- Datum: the steering shaft's axis, at the height of a 20 mm tube that runs forward from the shaft.
- Job: carry both arms of a child's kart steering wheel, an open loop of 22 mm tube, on the front end of that forward tube.
- The forward tube ends against this piece, whose axis crosses it 25 mm ahead of the datum.
- The loop's arms lie 83 mm higher. This piece joins them 54 mm ahead of the datum, 71.5 mm to each side, where they spread forward at 10°.
- A hand control clamps on the left arm from 69 mm ahead onward, and a 22 mm stub joins the right arm 88 mm ahead; keep clear of both.
- Load: 200 N fore and aft on the front end of one arm, 101 mm ahead.
- Bare hands touch it. 30,000 a year.

A single U-shaped tube picks up both arms and leaves a flat middle for the forward tube. It saves two separate spokes and a joint between them.

The worst load is 200 N on the end of one arm, which passes 115 mm from the middle of the U: 23 N m. A 20 x 2 mm tube in S235 has a modulus of 464 mm³, so the stress is at most 50 MPa. Strength would allow less wall, but the two bends are tight, at 32 mm radius on a 20 mm tube, and 2 mm helps the tube stay round there.

That radius leaves about 35 mm of straight tube in the middle, enough for the 20 mm tube and its weld. The legs rise outward and forward, and both ends are notched to the loop's 22 mm tube. The joints end behind the hand control and the stub. The tube is smooth all round and painted black.

The model, in OpenSCAD:

```openscad
// Cross spoke.

$fn = 96;

TUBE = 20;
WALL = 2;
WELD_GAP = 0.1;
SHORT = 6;  // a notched tube ends short of its mate's axis
LOOP_D = 22;
LOOP_Z = 273;
LOOP_FRONT = [-101, 80];
LOOP_REAR = [59, 51];
SPOKE_Z = 190;
SPOKE_R = 32;
CROSS_SPOKE_X = [-54, -25];
CROSS_SPOKE_Y = 40;
SIDES = [-1, 1];  // left, right
EPS = 0.01;

function unit(v) = v / norm(v);

// The point of the line a-b that lies at x.
function between(a, b, x) = a + (b - a) * ((x - a.x) / (b.x - a.x));

function flipped(v, side) = [v.x, side * v.y, v.z];

function on_grip(x, side = 1) =
    flipped(between(concat(LOOP_FRONT, LOOP_Z), concat(LOOP_REAR, LOOP_Z), x), side);

GRIP_WAY = unit(on_grip(1) - on_grip(0));

// The bore that notches a tube's end to the grip loop.
module saddle(end, inward, axis) {
    way = inward * axis < 0 ? -axis : axis;
    slant = acos(inward * way);
    reach = (LOOP_D * cos(slant) + TUBE) / 2 / sin(slant);
    centre = end + inward * WELD_GAP + way * ((reach - TUBE / 2) / 2);
    translate(centre)
        rotate([0, acos(way.z), atan2(way.y, way.x)])
            cylinder(d = LOOP_D, h = reach + TUBE, center = true);
}

// The tube has its own z along the first run and its bends toward its own x.
// Its origin is where its axis meets the left arm's. The points are first listed from the
// shaft's axis, with x to the rear, y to the right and z up the shaft; the brief's datum is at z = 190.
points = [
    on_grip(CROSS_SPOKE_X[0], -1),
    for (side = SIDES) [CROSS_SPOKE_X[1], side * CROSS_SPOKE_Y, SPOKE_Z],
    on_grip(CROSS_SPOKE_X[0])
];
heading = unit(points[1] - points[0]);
toward = unit(cross(cross(heading, points[2] - points[1]), heading));
across = cross(heading, toward);

function local(v) = [v * toward, v * across, v * heading];

a = local(points[0] - points[0]);
b = local(points[1] - points[0]);
c = local(points[2] - points[0]);
d = local(points[3] - points[0]);
first = unit(b - a);
middle = unit(c - b);
last = unit(d - c);

// The angle of a direction from z toward x.
function lean(v) = atan2(v.x, v.z);

trim_b = SPOKE_R * tan((lean(middle) - lean(first)) / 2);
trim_c = SPOKE_R * tan((lean(last) - lean(middle)) / 2);

module run(start, end, r) {
    translate(start)
        rotate([0, lean(end - start), 0])
            cylinder(r = r, h = norm(end - start));
}

module bend(start, way_in, way_out, r) {
    translate(start)
        rotate([0, lean(way_in), 0])
            translate([SPOKE_R, 0, 0])
                rotate([90, 0, 180])
                    rotate_extrude(angle = lean(way_out) - lean(way_in), $fn = 192)
                        translate([SPOKE_R, 0])
                            circle(r = r, $fn = 96);
}

// A solid bar along the path, longer by over at both ends.
module bar(r, over = 0) {
    run(a + first * (SHORT - over), b - first * (trim_b - EPS), r);
    bend(b - first * trim_b, first, middle, r);
    run(b + middle * (trim_b - EPS), c - middle * (trim_c - EPS), r);
    bend(c - middle * trim_c, middle, last, r);
    run(c + last * (trim_c - EPS), d - last * (SHORT - over), r);
}

module cross_spoke() {
    difference() {
        bar(TUBE / 2);
        bar(TUBE / 2 - WALL, over = 1);
        saddle(a, first, local(flipped(GRIP_WAY, -1)));
        saddle(d, -last, local(GRIP_WAY));
    }
}

cross_spoke();
```
